A robot arm's foot holds a band of four cables that winds and unwinds as the arm turns. The foot is open below, and this part closes it.

- The cable room is round, 158 mm in diameter, about the arm's vertical axis. Its lower edge lies 2.2 mm above the bench.
- The band stands on the part and slides over it at every turn. Its weight is only a few newtons.
- The foot measures 166 × 172 mm. It has four M3 threads on a 171 mm circle, at 45° to its sides.
- M8 bench bolts pass the foot on a 140 mm square, in 9 mm holes that must stay clear.
- Nothing may touch the bench, or the foot will rock.
- It comes off for service from below.
- Dry indoor use; 300 a year.

The band rubs on this part for life, so I want a slippery plastic. Acetal sheet, 2 mm thick, does that without grease and is laser-cut to a flat outline, with no mould to pay for.

The disc is 160 mm across, which gives it a 1 mm ledge all round the 158 mm room. A larger disc that took in the screws would need a radius of more than 85 mm, and the foot is only 83 mm from axis to side. So four ears, 11 mm wide, reach out to the threads in the corners. Each ends about 3.5 mm short of the bench bolt's hole.

Countersunk holes on the underside take the screw heads flush. In the 2.2 mm available, the 2 mm sheet stays 0.2 mm off the bench at its screws.

Its middle does not. The band and the sheet itself weigh about 3.5 N together. Even held all round its edge, the disc would sag by 0.02 × 3.5 N × (80 mm)² / 2100 N mm = 0.21 mm. It hangs from only four screws, and acetal creeps, so it will sag further and come to rest on the bench. That misses the rule that nothing may touch. But the middle can press on the bench with no more than those 3.5 N, against the arm's weight of about 140 N, so it can't make the foot rock.

To keep the rule, the material must change: the same outline, laser-cut from 2 mm aluminium sheet, with a self-adhesive film of slippery polyethylene (PE-UHMW) on top for the band. The film is 0.2 mm thick and 156 mm across, so it lies inside the room and the sheet sits as high as before. Band and sheet then weigh about 4 N, and the same sum gives 0.02 × 4 N × (80 mm)² / 52,000 N mm = 0.01 mm. Even three times that, for hanging from only four screws, leaves over 0.15 mm to the bench, and aluminium doesn't creep under so small a load.

CAD program (build123d, mm):

```python
"""Foot cover. Closes the foot; the spiral slides on it."""

import math
from build123d import *

CLEAR = {2.5: 2.9, 3: 3.4, 4: 4.5, 5: 5.5, 6: 6.6}
FLUSH_HEAD = {3: 6.72, 6: 13.44}
FOOT_COVER_D = 160
FOOT_COVER_T = 2
FOOT_COVER_EAR = 11
FOOT_COVER_CIRCLE = 171
DOWN = (Align.CENTER, Align.CENTER, Align.MAX)


def polar(radius, angle):
    return radius * math.cos(math.radians(angle)), radius * math.sin(math.radians(angle))


def ring(diameter, count, start=0):
    return [polar(diameter / 2, start + 360 * k / count) for k in range(count)]


FOOT_COVER_SCREWS = ring(FOOT_COVER_CIRCLE, 4, 45)


def under(points, z):
    return [Pos(x, y, z) * Rot(180, 0, 0) for x, y in points]


def drilled(d, depth):
    Cylinder(d / 2, depth, align=DOWN, mode=Mode.SUBTRACT)


def countersunk(depth, m=3):
    drilled(CLEAR[m], depth)
    Cone(0.5, FLUSH_HEAD[m] / 2, FLUSH_HEAD[m] / 2 - 0.5, align=DOWN, mode=Mode.SUBTRACT)


def foot_cover_plan(play):
    with BuildSketch() as plan:
        Circle(FOOT_COVER_D / 2 + play)
        for screw in FOOT_COVER_SCREWS[:2]:
            SlotCenterPoint((0, 0), screw, FOOT_COVER_EAR + 2 * play)
    return plan.sketch


with BuildPart() as cover:
    extrude(foot_cover_plan(0), FOOT_COVER_T)
    with Locations(*under(FOOT_COVER_SCREWS, 0)):
        countersunk(FOOT_COVER_T)

result = cover.part
```
